A busway power box is closed on its breaker side by this part. It comes off only on the bench.

Datum: x from the case's middle, y from the cord face, z = 0 at the case's outer plane on this side, positive inward.

- The case is 283 mm in y. Its two side walls end at z = 23 and are 2.8 mm thick there; their spacing may be off by up to 1 mm a side.
- End caps at x = ±126 have tapped M4 lugs at x = ±118.5, y = 30 and 253.
- The breaker's nose is 54 mm in x by 45 mm in y, centred on x = 0, y = 145, with its front at z = 13. The breaker's shoulders lie at z = 33.
- The handle turns about z = 17 with a reach of 15 mm. It must not be knocked by passing objects.
- An M5 earth screw goes through at x = 85, y = 145.
- No gap may admit a 12 mm finger.
- Yearly need: 20,000.

The handle sets the shape. Its tip comes within 2 mm of z = 0, so the cover keeps its rim at z = 0 and sinks a well 15 mm deep round the breaker. The nose stands 2 mm out of the well's floor, and the handle never leaves the outline. The well runs the full length, so it comes free with an extruded section: 6063-T6, 2.8 mm thick, sawn to 251.2 mm and powder coated.

Both long edges carry a tongue that slips 1.7 mm behind the case's wall. It has 1 mm of play, which takes up the error in the walls' spacing, and it blocks the straight path through the 0.3 mm seam.

The milled window is 55.6 x 46.6 mm, 0.8 mm clear of the nose on each side, far too narrow for a finger. Four countersunk holes for the M4 screws and a 5.5 mm hole for the earth screw complete it. On the inner face a 14 mm circle round the earth screw's hole is masked from the powder, because the screw's nut, 11.8 mm across its flange, must bear on bare metal to earth the cover.

CAD program (CadQuery, mm):

```python
"""Cover."""

import cadquery as cq
from math import atan2, copysign, cos, pi, sin, tan

LENGTH = 258
HEIGHT = 283
WALL = 2.8
SEAM_Z, SEAM_GAP = 23, 0.3
DISH_Y = 145
COVER_R = 15
WELL_RIM, WELL_FLOOR, WELL_DEEP, WELL_R = 75, 48, 15, 25  # guards the breaker's handle
TONGUE_Z, TONGUE_PLAY = (19.5, 24.7), 1  # the play takes up the extrusion's tolerance on width
SCREW_X, COVER_SCREW_Y = 118.5, (30, HEIGHT - 30)
SCREW_HOLE = 4.5
SINK_D = 8.6
CAP_T = 3
CAP_PLAY = 0.4
CAP_X = LENGTH / 2 - CAP_T  # the plate's inner face
SHELL_L = 2 * (CAP_X - CAP_PLAY)
STUD_HOLE = 5.5
POLE = 18
POLES = 3
NOSE_L = 45
WINDOW, WINDOW_R = (POLES * POLE + 1.6, NOSE_L + 1.6), 2.5
BOND_X = 85
COVER_PATH = [(HEIGHT, SEAM_Z - SEAM_GAP, 0), (HEIGHT, 0, COVER_R), (DISH_Y + WELL_RIM, 0, WELL_R),
              (DISH_Y + WELL_FLOOR, WELL_DEEP, WELL_R), (DISH_Y - WELL_FLOOR, WELL_DEEP, WELL_R),
              (DISH_Y - WELL_RIM, 0, WELL_R), (0, 0, COVER_R), (0, SEAM_Z - SEAM_GAP, 0)]


def beside(path, off):
    """The path that runs parallel on the left, which is the outside of the case."""
    out = []
    ways = [atan2(b[1] - a[1], b[0] - a[0]) for a, b in zip(path, path[1:])]
    for (u, v, r), before, after in zip(path, ways[:1] + ways, ways + ways[-1:]):
        turn = round((after - before + pi) % (2 * pi) - pi, 12)
        way, far = before + turn / 2, off / cos(turn / 2)
        out.append((u - far * sin(way), v + far * cos(way), r and turn and r - off * copysign(1, turn)))
    return out


def rounded(corners):
    """For each corner of a closed outline: where its arc starts and ends, and its radius."""
    out = []
    for a, (u, v, r), b in zip(corners[-1:] + corners, corners, corners[1:] + corners[:1]):
        before, after = atan2(v - a[1], u - a[0]), atan2(b[1] - v, b[0] - u)
        turn = (after - before + pi) % (2 * pi) - pi
        cut = r * tan(abs(turn) / 2)
        out.append(((u - cut * cos(before), v - cut * sin(before)), (u + cut * cos(after), v + cut * sin(after)), r))
    return out


def outline(plane, corners):
    arcs = rounded(corners)
    sketch = cq.Workplane(plane).moveTo(*arcs[-1][1])
    for start, end, r in arcs:
        sketch = sketch.lineTo(*start)
        if r:
            sketch = sketch.tangentArcPoint(end, relative=False)
    return sketch.close()


def cover_section():
    (root, top), edge, step = TONGUE_Z, SEAM_Z - SEAM_GAP, WALL + TONGUE_PLAY
    tongue = [(WALL, root - WALL, 1), (step + WALL, root + TONGUE_PLAY, 1), (step + WALL, top, 0.5),
              (step, top, 1.2), (step, edge, 0), (0, edge, 0.5)]
    return (COVER_PATH[1:-1] + tongue[::-1] + beside(COVER_PATH, -WALL)[-2:0:-1]
            + [(HEIGHT - y, z, r) for y, z, r in tongue])


COVER_SCREWS = [(y, side * SCREW_X) for side in (-1, 1) for y in COVER_SCREW_Y]

cover = outline("YZ", cover_section()).extrude(SHELL_L / 2, both=True)

# screw holes, sunk from the outside; this plane looks down and has its x along the case's y
cover = (
    cover.copyWorkplane(cq.Workplane("YX"))
    .pushPoints(COVER_SCREWS)
    .cskHole(SCREW_HOLE, SINK_D, 90, depth=2 * WALL)
)

# breaker window and bonding screw
window = (
    cq.Workplane("XY")
    .center(0, DISH_Y)
    .rect(*WINDOW)
    .extrude(SEAM_Z)
    .edges("|Z")
    .fillet(WINDOW_R)
)
stud_hole = cq.Workplane("XY").center(BOND_X, DISH_Y).circle(STUD_HOLE / 2).extrude(SEAM_Z)

result = cover.cut(window).cut(stud_hole)
```
